Design the outboard toothed disc that drives a plastic-link track. A second disc, 17 mm further in, drives another row of windows in the same links, and the teeth of both must line up.

Datum: the sprocket's axis and this disc's inner face, which lies 8.5 mm from the track's centre line. The links have 3.5 mm round knuckles at 8.04 mm pitch when taut, and windows from 7.9 to 11.1 mm off the centre line. The track should run at about 0.25 m/s at 100 rpm.

Three M3 posts meet the inner face on a 13 mm radius, equally spaced. On the second disc a tooth, one of these posts and a 2 mm index hole lie on one radius. The drive's spigot, 7 mm across, stands 1.6 mm proud of that face, and an M5 screw with a 9.5 mm head clamps the disc against the 10 mm shoulder behind it. Stall torque is 0.59 N m; let one tooth take it all. Dust and carpet fluff are normal. Quantity: 4,000 a year.

At 100 rpm, 0.25 m/s means 150 mm of track a turn, or 18.7 pitches, so I use 19 teeth. The pitch radius is then 24.4 mm.

A laser-cut disc in 2 mm 5052 aluminium fits the 3.2 mm windows with 0.6 mm free on each side. It is also thicker than the spigot is long, so the end screw clamps the disc and not the spigot. The bore is 7.2 mm.

Stall puts 24 N on a tooth. Taken at the tip, 2.7 mm above a root 3 mm wide, that is about 22 MPa. The valleys clear the knuckles by 0.05 mm, and the tips narrow to 1.3 mm to enter the windows easily.

Nineteen doesn't divide by three, so a disc fitted one post round would put its teeth a third of a pitch out. A 2 mm index hole marks the right post. Three windows between the posts save weight. The disc is tumbled and anodised.

CAD program (CadQuery, mm):

```python
"""Outer sprocket."""

import math
import cadquery as cq

M3_HOLE = 3.4
SHEET = 2
TEETH, TOOTH_TIP_R, TOOTH_TIP_W = 19, 26.3, 1.3
POST_R = 13
WINDOW_R, WINDOW_CHORD, WINDOW_CORNER = 20, 10.3, 2.2
INDEX_R, INDEX_D = 19, 2
PITCH = 8
KNUCKLE_R = 1.75
PIN_PLAY = 0.08
RUN_PITCH = PITCH + PIN_PLAY / 2  # pulled taut, each pin lies against its eye
PITCH_R = RUN_PITCH / 2 / math.sin(math.pi / TEETH)
COUPLING_SPIGOT = (7, 1.6)


def polar(r, a):
    return (r * math.cos(math.radians(a)), r * math.sin(math.radians(a)))


# A tooth, a post and the index hole lie on +x.
root_r, half = PITCH_R - KNUCKLE_R - 0.05, 180 / TEETH
tip, flank = math.degrees(TOOTH_TIP_W / 2 / TOOTH_TIP_R), half * 0.38

window_half = math.sqrt(WINDOW_R**2 - WINDOW_CHORD**2)
window = (
    cq.Workplane("XY")
    .moveTo(-WINDOW_CHORD, -window_half)
    .lineTo(-WINDOW_CHORD, window_half)
    .threePointArc((-WINDOW_R, 0), (-WINDOW_CHORD, -window_half))
    .close()
    .extrude(SHEET)
    .edges("|Z")
    .fillet(WINDOW_CORNER)
)

outline = cq.Workplane("XY").moveTo(*polar(PITCH_R - 0.8, -flank))
for k in range(TEETH):
    a, b = 2 * half * k, 2 * half * (k + 1)
    outline = (
        outline.lineTo(*polar(TOOTH_TIP_R, a - tip))
        .lineTo(*polar(TOOTH_TIP_R, a + tip))
        .lineTo(*polar(PITCH_R - 0.8, a + flank))
        .threePointArc(polar(root_r, a + half), polar(PITCH_R - 0.8, b - flank))
    )
disc = outline.close().extrude(SHEET)

for angle in (0, 120, 240):
    disc = disc.cut(window.rotate((0, 0, 0), (0, 0, 1), angle))

disc = (
    disc.faces(">Z")
    .workplane(origin=(0, 0, SHEET))
    .polarArray(POST_R, 0, 360, 3)
    .hole(M3_HOLE)
    .pushPoints([(INDEX_R, 0)])
    .hole(INDEX_D)
    .pushPoints([(0, 0)])
    .hole(COUPLING_SPIGOT[0] + 2 * 0.1)
)

result = disc
```
